Flat leads up to 10 mm wide and 1 mm thick run fore and aft beneath the flight controller of a small quadcopter, one on each side of the centre line, and need a holder that stops them sagging; 10,000 are needed a year. The controller's two side screws are M2, 36.06 mm apart across the aircraft, and stand 3 mm out below the board's grommets, where the holder must also keep the board on. Parts on the board reach 1.5 mm below the grommets' faces, and the holder must go on and off by hand and not shake loose.

The two screws can do both jobs: if the holder grips their threads, it is also the board's nut on each side. TPU does this without a tapped hole. Each 1.7 mm bore is pushed onto the M2 thread, which bites into it.

The bosses are 4 mm across and 2 mm high, so the strap between them passes 0.5 mm below the board's parts. With the 0.7 mm strap, each bore is 2.7 mm long and uses nearly all of the 3 mm of screw.

Under the strap hang two flat loops, 11.6 x 1.2 mm inside, which take the 10 x 1 mm leads with room to thread them. Walls are 0.7 mm, and the strap and loops are 5 mm wide. The loops are open fore and aft, so the mould pulls that way, with one slide for the bores.

The part in build123d (millimetres):

```python
"""Lead holder. Two flat loops under a strap, whose bosses are the board's nuts on the controller's side screws. z = 0 is the top of the bosses."""

from math import sqrt
from build123d import *

STACK_SQUARE = 25.5                  # standard M2 square of flight controllers and video transmitters, turned 45 degrees
STACK_AT = STACK_SQUARE / sqrt(2)
M2 = 2
EDGE_R = 0.4
SQUEEZE = 0.3                                    # by which a TPU fitting is narrower than what it grips
HOLDER_W, HOLDER_WALL, LOOP_H, LOOP_FROM, LOOP_TO = 5, 0.7, 2.6, 2.7, 15.7
HOLDER_BOSS_D, HOLDER_RISE = 4, 2
HOLDER_HOLE = M2 - SQUEEZE                       # the thread of a controller screw bites in it
UP = (Align.CENTER, Align.CENTER, Align.MIN)

loop = LOOP_TO - LOOP_FROM
with BuildPart() as holder:
    with BuildSketch(Plane.XY.offset(-HOLDER_RISE)):
        SlotCenterToCenter(2 * STACK_AT, HOLDER_W, rotation=90)
    extrude(amount=-HOLDER_WALL)
    with BuildSketch(Plane.YZ):
        with Locations((0, -HOLDER_RISE - LOOP_H / 2)), GridLocations(LOOP_FROM + LOOP_TO, 0, 2, 1):
            RectangleRounded(loop, LOOP_H, EDGE_R)
            RectangleRounded(loop - 2 * HOLDER_WALL, LOOP_H - 2 * HOLDER_WALL, EDGE_R, mode=Mode.SUBTRACT)
    extrude(amount=HOLDER_W / 2, both=True)
    with Locations((0, 0, -HOLDER_RISE)), GridLocations(0, 2 * STACK_AT, 1, 2):
        Cylinder(HOLDER_BOSS_D / 2, HOLDER_RISE, align=UP)
        Hole(HOLDER_HOLE / 2)

result = holder.part
```
